This beam carries a take-out robot's carriage sideways over a press. Datum: left end, mid-width, underside; mm.

- Length 3,500. It stands on a steel pedestal 240 wide, from x 55 to 2,420.
- Two steel rail seats, 60 wide, run along its whole top at y ±95.
- Load: 4.4 kN at up to x 3,025, with 4 kN m of twist.
- Top: M12 at x 16, 60, 3,440, 3,484, y ±42; M5 at y -48, x 95, 196, 3,154, 3,255; M5 at y 48, x 121, 397, 2,953, 3,229.
- Rear face, y 125: M8 at z 54.5, 25 either side of x 2,000, 2,650, 3,300; M6 at z 80, x 1,540, 1,740; at z 110, x 1,360, 1,400; at z 153, every 125 from x 1,750 to 3,250.
- End covers: M4 at y ±119, z 40, 140.
- Oil mist. 80 a year.

Twist decides the section. A closed box of 250 x 180 x 10 sees only about 5 MPa from 4 kN m, and its free end beyond the pedestal turns some 0.02°. Bending there adds little: 4.4 kN on 605 mm gives about 6 MPa.

The width of 250 brings the outer edges of both rail seats level with the beam's sides. The 10 mm wall also takes every thread directly, from M4 in the cut ends to M12 under the end brackets, so nothing has to be reached from inside a 3.5 m tube.

S235 welds readily to pedestal and seats. The box is sawn to length and welded first. Its holes are drilled and tapped afterwards, because the weld heat would shift them. Paint keeps the oil mist off.

The part in CadQuery (millimetres):

```python
"""Traverse beam."""

import math
import cadquery as cq


def grid(xs, ys):
    return [(x, y) for x in xs for y in ys]


def both(v):
    return (-v, v)


def moved(points, du, dv):
    return [(u + du, v + dv) for u, v in points]


PITCH = {3: 0.5, 4: 0.7, 5: 0.8, 6: 1, 8: 1.25, 10: 1.5, 12: 1.75, 16: 2, 20: 2.5}
TRAVERSE_STROKE = 2700
TRIP = 5
PEDESTAL_H = 550
BEAM_L, BEAM_W, BEAM_H, BEAM_R = 3500, 250, 180, 12
BEAM_WALL = 10
CAP_SCREWS = grid(both(BEAM_W / 2 - 6), (40, 140))
BRACKET_L = 76
BRACKET_BOLTS = moved(grid(both(22), both(42)), -BRACKET_L / 2, 0)
CARRIAGE_X = 325
Y_LIMITS = grid(both(112), [-48])
Y_SLOWS = grid(both(156), [48])
Y_LIMIT_L = 125
Y_SLOW_L = 300
SLOW_RUN = 240
Y_LIMIT_DOGS, Y_SLOW_DOGS = [[(CARRIAGE_X + x + run + math.copysign(1, x) * (beyond + length / 2), y) for (x, y), run in zip(switches, (0, TRAVERSE_STROKE))]
                             for switches, beyond, length in ((Y_LIMITS, TRIP, Y_LIMIT_L), (Y_SLOWS, -SLOW_RUN, Y_SLOW_L))]
ZONE_TOP = 748
ZONE_SLOT_Z = -45
ZONE_PITCH = 125
ZONE_FIRST = 1750
ZONE_THREADS = 13
ZONE_HOLES = [ZONE_FIRST + ZONE_PITCH * k for k in range(ZONE_THREADS)]
SHEET_T = 2
DOG_SCREW_IN = 12
CHAIN_H = 55
CHAIN_LIFT = 4
Y_CHAIN_FIXED = (1945, 680)
CLOSED_FOOT = CHAIN_H / 2 + CHAIN_LIFT
TRAY_ARMS = (2000, 2650, 3300)
TRAY_ARM_BOLTS = grid(both(25), [-42])
Y_TRAY_Z = Y_CHAIN_FIXED[1] - CLOSED_FOOT - SHEET_T
SHELF_X = 1640
SHELF_Z = 560
SHELF_SCREWS = grid(both(100), [70])
REGULATOR_AT, REGULATOR_SCREWS = (1380, 660), both(20)


def holes(plane, origin, points, d, depth):
    return cq.Workplane(plane, origin=origin).pushPoints(points).circle(d / 2).extrude(depth)


def tap(body, plane, origin, points, m, depth, blind=False):
    """Tapped holes; a blind one is drilled three pitches deeper."""
    body = body.cut(holes(plane, origin, points, m, depth))
    if blind:
        drilled = depth + math.copysign(3 * PITCH[m], depth)
        body = body.cut(holes(plane, origin, points, round(m - PITCH[m], 1), drilled))
    return body


def dog_screws(length):
    return both(length / 2 - DOG_SCREW_IN)


def box_section(w, h, wall, radius, length):
    outer = cq.Workplane("XY").box(length, w, h, centered=(False, True, False)).edges("|X").fillet(radius)
    inner = (
        cq.Workplane("XY", origin=(0, 0, wall))
        .box(length, w - 2 * wall, h - 2 * wall, centered=(False, True, False))
        .edges("|X").fillet(radius - wall)
    )
    return outer.cut(inner)


def make_traverse_beam():
    top, side = (0, 0, BEAM_H), (0, BEAM_W / 2, 0)
    beam = box_section(BEAM_W, BEAM_H, BEAM_WALL, BEAM_R, BEAM_L)
    beam = tap(beam, "XY", top, [p for x in (BRACKET_L, BEAM_L) for p in moved(BRACKET_BOLTS, x, 0)], 12, -BEAM_WALL)
    for dogs, length in ((Y_LIMIT_DOGS, Y_LIMIT_L), (Y_SLOW_DOGS, Y_SLOW_L)):
        beam = tap(beam, "XY", top, [(x + u, y) for x, y in dogs for u in dog_screws(length)], 5, -BEAM_WALL)
    beam = tap(beam, "YZ", (0, 0, 0), CAP_SCREWS, 4, 10, blind=True)
    beam = tap(beam, "YZ", (BEAM_L, 0, 0), CAP_SCREWS, 4, -10, blind=True)
    arms = [p for x in TRAY_ARMS for p in moved(TRAY_ARM_BOLTS, x, Y_TRAY_Z - PEDESTAL_H)]
    supply = moved(SHELF_SCREWS, SHELF_X, SHELF_Z - PEDESTAL_H) + [(REGULATOR_AT[0] + x, REGULATOR_AT[1] - PEDESTAL_H) for x in REGULATOR_SCREWS]
    beam = tap(beam, "XZ", side, arms, 8, BEAM_WALL)
    beam = tap(beam, "XZ", side, supply + grid(ZONE_HOLES, [ZONE_TOP + ZONE_SLOT_Z - PEDESTAL_H]), 6, BEAM_WALL)
    return beam


result = make_traverse_beam()
```
